The first link of a prosthetic finger joins two hinges 35 mm apart; the lower is the datum, with z toward the fingertip and y toward the back of the hand. At each hinge an 8 mm wide tongue swings 90° toward the palm on a 3 mm pin, and its square shoulder, 7 mm from the pivot, must stop it when straight; a 0.8 mm cord runs through at y −3.2, two 4 mm extension springs, 15.1 and 9.8 mm long between the axes of their pins, pull on the tongues at y 2.8, 3.7 mm inside each pivot, and a 13.2 × 15 mm grip pad sits at y −6.2, centred on z 12. Fingers stand 18.5 mm apart, 50 N may push backward 74 mm from the datum, the cord pulls up to 87 N, and 800 links are needed a year. Each pin has a 7.5 × 0.9 mm head, under it a 3.36 mm knurl, 2 mm long, that grips the link, and in its tip an M2 screw with a 5 × 0.6 mm head.

Two forks, a cord's way and two springs cross inside a link about 14 mm thick. Sintered PA12 forms these passages without tools. I build it on its side, then ream the pivot bores in line.

The fork slots are 8.6 mm wide, which gives each tongue 0.3 mm a side. They end 7.05 mm from the pivots, so the shoulders meet after 0.05 mm and carry the backward push of 50 × 74 = 3,700 N mm at the knuckle.

The springs' far eyes hook on 1.5 mm cross pins at z 18.8 and 21.5. A 6.4 mm wide window on the palm side, open into the upper fork, and a slot under the pad let a tool draw the eyes onto them. The cord would sag across that window, so a hole at z 25.7 takes a 2.5 mm dowel to carry it. At the knuckle end a seat takes a ceramic eyelet, over which the cord bends as the knuckle closes. Dowel and eyelet are glued in with 0.05 mm a side, which sintering doesn't hold, so I ream the hole to 2.6 mm and the seat to 4.1 mm.

Side ribs bring the width to 15.5 mm, 3 mm less than the finger pitch.

The model, in CadQuery:

```python
"""Proximal segment."""

import math
import cadquery as cq

GAP = 0.3  # between printed pieces that move
FIT = 0.15  # between printed pieces that don't
GLUE = 0.05
FILL = 0.25
DRILL_POINT = 0.6  # 118 degrees: depth over radius
WAFER = (5, 0.6, 1.3, 4)  # M2 wafer head screw: head across, high, key, length
DOWEL = 1.5
ROD = 2.5
CHANNEL = 1.8
EYELETS = {"palm": (1.2, 3, 3, 2), "finger": (1.2, 4, 3, 1.55), "swivel": (1.6, 7, 5, 2.6)}  # polished ceramic: bore, outside, length, radius under the cord
PROXIMAL = 35
PROXIMAL_ROWS = [(-8, 7.2, -6.9, 6.9, 3.6), (4, 7.4, -6.9, 7, 3.4), (15, 7.2, -6.9, 7, 3), (25, 6.8, -6.9, 6.8, 3.2), (35, 6.8, -6.6, 6.6, 3.8), (43, 6.6, -6.4, 6.4, 3.8)]
KNUCKLE_R, JOINT_R = 7.2, 6.85  # ends of the forks
TONGUE_W = 8
TONGUE_L = 7
STOP_GAP = 0.05  # at the shoulders that end extension
PIVOT, PIVOT_SEAT, PIVOT_HEAD, PIVOT_HEAD_H, PIVOT_FACE = 3, 3.3, 7.5, 0.9, 6.3
PIVOT_END = 6.5
PIVOT_PLAY = 0.1
CORD_Y = -3.2
WINDOW_W, WINDOW_Z, HOOK_SLOT_Z = 6.4, 19.3, 14
SIDE_RIB, SIDE_RIB_AT, SIDE_RIB_X = (12, 2.6), (-0.8, 12), 7.75  # length and width; y and z
SPRING_D = 4
SPRING_WAY = 4.6
SPRING_Y = 2.9
ANCHOR, KNUCKLE_HOOK, JOINT_HOOK = (2.8, 3.7), (2.8, 18.8), (2.8, 21.5)  # y, z of the springs' anchors: in a tongue, and in the proximal segment
GUIDE = (-4.3, 25.7)
GRIP_Z = 12
GRIP_L = 15
GRIP_W = 13.2
GRIP_Y = -6.2
PEG, PEG_H = 2.4, 1.2  # keys of the pads
GRIP_PEGS = [(-3.6, 0), (3.6, 0)]


def rod(a, b, d):
    """A cylinder of diameter d from a to b."""
    a, b = cq.Vector(a), cq.Vector(b)
    return cq.Solid.makeCylinder(d / 2, (b - a).Length, a, b - a)


def block(x0, x1, y0, y1, z0, z1):
    return cq.Workplane(origin=(x0, y0, z0)).box(x1 - x0, y1 - y0, z1 - z0, centered=False)


def turned(profile):
    """A solid of revolution about z through (r, z) corners."""
    return cq.Workplane("XZ").polyline(profile).close().revolve(360, (0, 0, 0), (0, 1, 0))


def eyelet_seat(name, above, play=GLUE):
    """Bonded seat of an eyelet from z = 0 down, and its way in."""
    _, d, length, _ = EYELETS[name]
    r = d / 2 + play
    return turned([(0, above), (r + FIT, above), (r + FIT, 0), (r, -0.3), (r, -length), (r - 0.1, -length), (0, -length - DRILL_POINT * (r - 0.1))])


def between(rows, s, stops):
    """The row at s, on curves that pass through the rows and never overshoot them."""
    rates = [[(v - u) / (t1 - t0) for u, v in zip(a, b)] for a, b, t0, t1 in zip(rows, rows[1:], stops, stops[1:])]
    slopes = [rates[0], *([2 * p * q / (p + q) if p * q > 0 else 0 for p, q in zip(a, b)] for a, b in zip(rates, rates[1:])), rates[-1]]
    k = sum(s > t for t in stops[1:-1])
    h = stops[k + 1] - stops[k]
    t = (s - stops[k]) / h
    return [(1 + 2 * t) * (1 - t) ** 2 * a + t * (1 - t) ** 2 * h * p + t * t * (3 - 2 * t) * b + t * t * (t - 1) * h * q
            for a, b, p, q in zip(rows[k], rows[k + 1], slopes[k], slopes[k + 1])]


def squarish(degrees, n):
    """A point of the unit superellipse: n = 2 is round, 6 nearly square."""
    c, s = math.cos(math.radians(degrees)), math.sin(math.radians(degrees))
    r = (abs(c) ** n + abs(s) ** n) ** (-1 / n)
    return r * c, r * s


def hoop(points):
    edge = cq.Edge.makeSpline([cq.Vector(p) for p in points], periodic=True, parameters=list(range(len(points) + 1)))
    return cq.Wire.assembleEdges([edge])


def limb(rows, count=22):
    """A smooth solid along z through rows (z, half width, y0, y1, fullness)."""
    stops = [0]
    for a, b in zip(rows, rows[1:]):
        stops.append(stops[-1] + math.hypot(b[0] - a[0], 2 * max(abs(v - u) for u, v in zip(a[1:4], b[1:4]))))
    even = [between(rows, stops[-1] * k / (count - 1), stops) for k in range(count)]
    return cq.Solid.makeLoft([hoop([(half * u, (y0 + y1) / 2 + (y1 - y0) / 2 * v, z) for u, v in (squarish(18 * k - 90, n) for k in range(20))])
                              for z, half, y0, y1, n in even])


def pivot_hole(face):
    """A fork's bore along x: a spot face for the pin's head, a lead-in, and the wider seat of its knurl."""
    r, seat = PIVOT / 2, PIVOT_SEAT / 2
    profile = [(0, face + 4), (PIVOT_HEAD / 2 + 0.2, face + 4), (PIVOT_HEAD / 2 + 0.2, face), (seat + 0.2, face), (seat, face - 0.2),
               (seat, 0), (r, 0), (r, -face - 4), (0, -face - 4)]
    return turned(profile).rotate((0, 0, 0), (0, 1, 0), -90)


fork, notch = TONGUE_W / 2 + GAP, TONGUE_L + STOP_GAP

# round ends of both forks
ends = (
    block(-10, 10, -10, 10, 0, PROXIMAL)
    .union(cq.Workplane("YZ", origin=(-10, 0, 0)).circle(KNUCKLE_R).extrude(20))
    .union(cq.Workplane("YZ", origin=(-10, 0, PROXIMAL)).circle(JOINT_R).extrude(20))
)
proximal = cq.Workplane(obj=limb(PROXIMAL_ROWS, 12)).intersect(ends)

# plinth of the pad
grip_points = [(GRIP_W / 2 * u, GRIP_L / 2 * v) for u, v in (squarish(18 * k + 90, 2.8) for k in range(20))]
plinth = (
    cq.Workplane("XZ", origin=(0, GRIP_Y - 1, GRIP_Z))
    .spline(grip_points, periodic=True, makeWire=True, parameters=list(range(len(grip_points) + 1)))
    .extrude(-4.5)
)
pegs = cq.Workplane("XZ", origin=(0, GRIP_Y - 0.2, GRIP_Z)).pushPoints(GRIP_PEGS).circle((PEG + 0.1) / 2).extrude(-(PEG_H + 0.3))
proximal = (
    proximal.union(plinth)
    .cut(block(-9, 9, -12, GRIP_Y, GRIP_Z - GRIP_L / 2 - 0.2, GRIP_Z + GRIP_L / 2 + 1.2))
    .cut(pegs)
)

# boss opposite the pin's head
proximal = proximal.union(rod((5, 0, PROXIMAL), (PIVOT_FACE + PIVOT_HEAD_H - 0.1, 0, PROXIMAL), PIVOT_HEAD))

# rib on each side
rib = cq.Workplane("YZ", origin=(-SIDE_RIB_X, 0, 0)).center(*SIDE_RIB_AT).slot2D(*SIDE_RIB, 90).extrude(2 * SIDE_RIB_X)
proximal = (
    proximal.union(rib)
    .cut(block(-fork, fork, -9, 9, -9, notch))
    .cut(block(-fork, fork, -9, 9, PROXIMAL - notch, PROXIMAL + 9))
)

# window to the spring
window = (
    cq.Workplane("XZ", origin=(0, SPRING_Y + SPRING_WAY / 2 + 0.1, WINDOW_Z + 7.5))
    .rect(WINDOW_W, 14)
    .extrude(15)
    .edges("|Y")
    .fillet(1.5)
)
proximal = proximal.cut(window)

# under the pad: the knuckle spring's eye is drawn onto its anchor here
proximal = proximal.cut(block(-SPRING_D / 2, SPRING_D / 2, -9, SPRING_Y, HOOK_SLOT_Z, WINDOW_Z + 2))
proximal = proximal.cut(rod((0, SPRING_Y, 0), (0, SPRING_Y, PROXIMAL), SPRING_WAY))
for z, hook in ((0, KNUCKLE_HOOK), (PROXIMAL, JOINT_HOOK)):  # at half bend the springs swing toward the back
    proximal = proximal.cut(rod((0, math.hypot(*ANCHOR), z), (0, *hook), SPRING_D + GAP))

# cord channel and its eyelet
proximal = proximal.cut(rod((0, CORD_Y, 0), (0, CORD_Y, PROXIMAL), CHANNEL))
proximal = proximal.cut(eyelet_seat("finger", 1).rotate((0, 0, 0), (1, 0, 0), 180).translate((0, CORD_Y, notch)))

# cross holes
for hook in (KNUCKLE_HOOK, JOINT_HOOK):
    proximal = proximal.cut(rod((-9, *hook), (9, *hook), DOWEL))
proximal = proximal.cut(rod((-9, *GUIDE), (9, *GUIDE), ROD + 2 * GLUE))
for z in (0, PROXIMAL):
    proximal = proximal.cut(pivot_hole(PIVOT_FACE).translate((0, 0, z)))
    proximal = proximal.cut(rod((PIVOT_END - PIVOT_PLAY, 0, z), (9, 0, z), WAFER[0] + 2 * FILL))  # spot faces of the pins' screws

result = proximal
```
